Please design the floor contact for a treadmill upright. The upright is an oval steel tube, 80 x 40 mm outside with a 1.5 mm wall, 12.7 mm nose radii and 67.3 mm flank radii. It leans 13 degrees along its long axis and is sawn off level, 7 mm above the floor. That height is fixed, because the rest of the stand's base rests on pads of the same height. At the rear nose a welded arm starts right at the 7 mm level, so nothing outside the tube may rise above it. The inside is empty for at least 40 mm.

One upright can press down with 1,250 N while someone walks. The part must not slip on or mark a wooden floor, must cover the sawn edge, and has to stay in place when the machine is tipped and wheeled away. Quantity is 60,000 a year.

Since nothing may climb the outside, the cap holds from within. It is one TPE moulding: a sole that fills the 7 mm under the tube, and a hollow plug that rises 16 mm inside it. The plug follows the 13 degree lean, while the sole and the shoulder under the tube are level.

The plug is 0.4 mm oversize all round, so it grips without glue when the stand is tipped. Its wall is 2.9 mm and can give as it is pushed in.

The sole stands 2 mm outside the tube and covers the sawn edge. Under the tube's wall it is solid for the full 7 mm. Farther in it is hollowed to 4 mm, which saves material and evens out the thickness. The tube's edge, about 194 x 1.5 = 290 mm², presses on the TPE with 4.3 MPa at 1,250 N. The section is symmetrical, so one mould serves both uprights.

The model, in CadQuery:

```python
"""Foot cap.

The origin lies on the upright's axis at its sawn end, 7 mm above the floor.
z runs up the leaning upright and y points forward, so the rear nose is at -y.
The heights given to level() and slab() are plumb, from the floor.
"""

from math import cos, radians, sin
import cadquery as cq

sind, cosd = (lambda a, f=f: f(radians(a)) for f in (sin, cos))
wall = 1.5
lean = 13
oval_w = 40
oval_long = 80
nose_angle = 60
sole_z = 7
oval_step = (oval_long - oval_w) / 2 / (sind(nose_angle) + cosd(nose_angle) - 1)
nose_r = oval_long / 2 - oval_step * cosd(nose_angle)


def polar(r, angle):
    return cq.Vector(r * cosd(angle), r * sind(angle))


def oval(grow=0):
    """The uprights' section: two noses and two flanks."""
    nose = cq.Vector(0, oval_long / 2 - nose_r)
    x, y, _ = (nose + polar(nose_r + grow, 90 - nose_angle)).toTuple()
    a, b = oval_w / 2 + grow, oval_long / 2 + grow
    return (
        cq.Workplane("XY", origin=(0, 0, -40))
        .moveTo(x, -y)
        .threePointArc((a, 0), (x, y))
        .threePointArc((0, b), (-x, y))
        .threePointArc((-a, 0), (-x, -y))
        .threePointArc((0, -b), (x, -y))
        .close()
    )


def level(z):
    return cq.Plane((0, 0, (z - sole_z) / cosd(lean)), (1, 0, 0), (0, sind(lean), cosd(lean)))


def slab(grow, low, high):
    layer = cq.Workplane(level(low)).rect(200, 200).extrude(high - low)
    return oval(grow).extrude(80).intersect(layer)


result = (
    slab(2, 0, sole_z)
    .union(slab(0.4 - wall, sole_z, sole_z + 16))
    .cut(slab(-wall - 2.5, 4, 40))
)
```
